A 63 kg tracked robot slides over step edges on its belly, and something must keep the edges off the screw heads there; one such part runs under each long side of the 586 mm hull, 40 a year. The belly is a 3 mm plate, 34 mm above the ground, with heads of 7.6 mm diameter standing 2.2 mm proud at ±54, ±162 and ±270 mm from mid-length, and M4 threads in the side wall above it at 0, ±126 and ±252 mm on the same line. The plate's edge lies 4 mm outboard of that line, but there is 10 mm of room to each side of it, neighbouring heads stand 2.8 mm proud, and one part may carry half the robot, 310 N, or twice that at a bump, in wet grit.

The part has to slide, wear and come off easily, so I choose acetal, milled from strip: it slides on concrete and steel without grease, and doesn't rust.

It runs the hull's full 586 mm, so no edge can get behind it. At 5 mm thick it stands 2.2 mm clear of the tallest neighbouring heads and still leaves 29 mm under the robot. A width of 16 mm stays inside the 10 mm allowed on each side. Its outer 4 mm hang past the plate's edge: a quarter of 620 N, 155 N at a lever of 2 mm, bends 8 mm of the strip's length with 9 MPa. It is weakest at the 9 mm holes for the heads, which reach past that edge and leave 3.5 mm of strip outside them: half of 620 N, 310 N in the middle of such a 9 mm bridge, bends it with 48 MPa. Acetal yields at about 65 MPa, so both hold.

Six 9 mm holes drop over the 7.6 mm heads, so the strip lies flat on the plate. Five countersunk M4 screws hold it, with their heads 1 mm below the surface, so that wear reaches plastic before steel. The mouths are 11 mm wide, which leaves 2.5 mm of strip on each side. Both ends have a 3 mm ramp, so that a step's edge rides up instead of catching.

The model, in build123d:

```python
"""Skid. The belly slides over edges on these, clear of its screws' heads; z = 0 lies against the belly plate, and z points down to the ground"""

from build123d import *

CLEAR = {2.5: 2.9, 3: 3.4, 4: 4.5, 5: 5.5, 6: 6.6}  # ISO 273, medium
HULL_X = 293
SIDE_SCREW_X = (-270, -162, -54, 54, 162, 270)
SKID_W, SKID_T, SKID_SCREW_X = 16, 5, (-252, -126, 0, 126, 252)
Z = Vector(0, 0, 1)
CUT = Mode.SUBTRACT


def at(point, out):
    """A place on a face, with its z pointing out of the part."""
    return Plane(origin=point, z_dir=out).location


def on(points, z, out=Z):
    return [at((x, y, z), out) for x, y in points]


def block(xs, ys, zs, r=0, axis=Axis.Z, mode=Mode.ADD):
    """A box between limits, with the edges along one axis rounded."""
    box = Solid.make_box(*(abs(b - a) for a, b in (xs, ys, zs)), Plane((min(xs), min(ys), min(zs))))
    add(box.fillet(r, box.edges().filter_by(axis)) if r else box, mode=mode)


def span(size, middle=0):
    return middle - size / 2, middle + size / 2


def drill(places, d, depth):
    with Locations(*places):
        Cylinder(d / 2, depth, align=(Align.CENTER, Align.CENTER, Align.MAX), mode=CUT)


def countersink(places, d, depth, sunk=0):
    """For ISO 10642 heads."""
    mouth = 1.12 * d + sunk
    drill(places, CLEAR[d], depth)
    with Locations(*places):
        Cone(d / 2, mouth, mouth - d / 2, align=(Align.CENTER, Align.CENTER, Align.MAX), mode=CUT)


with BuildPart() as part:
    block(span(2 * HULL_X), span(SKID_W), (0, SKID_T))
    chamfer(part.edges().filter_by(Axis.Y).group_by(Axis.Z)[-1], 3)
    drill(on([(x, 0) for x in SIDE_SCREW_X], SKID_T), 9, SKID_T)
    countersink(on([(x, 0) for x in SKID_SCREW_X], SKID_T), 4, SKID_T, 1)

result = part.part
```
